A robot's touchscreen hangs on a bracket on the front of its hollow steel mast. The bracket's screws need something to hold in, inside the mast.

- Mast: box section with 3 mm walls, 104 mm wide inside. The bracket's centre lies 95 mm below its open top, which is closed later.
- Screws: four M5 x 10 from outside, 76 mm apart across and 34 mm in height, through the 1.5 mm bracket and the wall.
- A rubber grommet sits at the pattern's centre. Its inner lip is 26 mm across and stands 2 mm off the wall.
- Screen and bracket weigh about 2 kg, and a hand may rest on the screen with 50 N. Together they put 10 N m on the joint.
- The inside cannot be reached once the mast is closed.
- One per robot, 120 a year.

The mast's wall alone would give M5 fewer than four turns of thread. A separate plate behind it gives six: 5 mm of S235, tapped through. The screws have 5.5 mm left after bracket and wall, so they use its full depth.

The load is small. Tilting about the bracket's lower edge, 10 N m pulls each upper screw with about 110 N.

One plate rather than four nuts keeps the pattern true and gives a single piece to place through the open top. It is tacked to the wall there before the mast is closed, and being mild steel like the mast it welds without trouble. Afterwards it is coated with the mast.

It measures 92 x 50 mm, 8 mm beyond the threads' axes on every side, and has 6 mm to spare at each side of the mast. A 32 mm hole in the middle clears the grommet's lip. Outline and large hole are laser cut.

The model, in CadQuery:

```python
"""Nut plate. It lies inside the mast's front wall and takes the screen bracket's screws."""

import cadquery as cq

BRACKET_SCREWS = (76, 34)
NUT_PLATE, NUT_PLATE_T, NUT_PLATE_HOLE = (92, 50), 5, 32

result = (
    cq.Workplane("XY")
    .box(*NUT_PLATE, NUT_PLATE_T, centered=(True, True, False))
    .edges("|Z")
    .fillet(3)
    .faces(">Z")
    .workplane(origin=(0, 0, NUT_PLATE_T))
    .hole(NUT_PLATE_HOLE)
    .rarray(*BRACKET_SCREWS, 2, 2)
    .hole(5)
)
```
